A flat metal stay ties a wire case to the machine behind which it hangs. This small piece carries the stay's end clear of the case's plastic wall.

- It stands on an aluminium back plate, 4 mm thick, with a 5.5 mm hole.
- The plastic wall in front of that plate is nominally 4 mm and may reach 7 mm. It has a 30 mm hole here, and no clamping force may reach it.
- The stay is aluminium, 3 mm thick and 30 mm wide, also with a 5.5 mm hole, and lies parallel to the plate.
- The stay can pull sideways with 200 N, in either direction.
- The joint stays made up when the case is taken off.
- Outdoors. Thirty a year.

The stay has to be clamped metal to metal, with the plastic left free. A plain ring does that: 7 mm long, equal to the thickest wall, so the stay never presses on the plastic.

One M5 screw passes through stay, ring and plate, so the bore is 5.5 mm like its neighbours' holes. The side pull acts in the middle of the stay's thickness, 8.5 mm above the plate, and tries to rock the ring with 200 × 8.5 = 1.7 N m. A broad foot resists that through the clamped faces, so I make the ring 28 mm across. That supports nearly the full width of the stay and leaves 1 mm all round in the hole.

It is turned from 6061 bar, the same metal family as the plate and stay, which avoids corrosion between them. Both outer edges are chamfered 0.5 mm.

CAD program (CadQuery, mm):

```python
"""Stay boss."""

import cadquery as cq

CLEAR = {2.5: 2.9, 3: 3.4, 4: 4.5, 5: 5.5, 6: 6.6, 8: 9, 10: 11}
CASE_T = 4
CASE_GAP = 3  # the formed wall may be so much thicker: the ring stands on the back plate, through a hole in the wall
STAY_BOSS = 28

length = CASE_T + CASE_GAP
boss = (
    cq.Workplane("XY")
    .circle(STAY_BOSS / 2)
    .extrude(length)
    .faces("|Z")
    .edges()
    .chamfer(0.5)
    .faces(">Z")
    .workplane()
    .hole(CLEAR[5])
)

result = boss
```
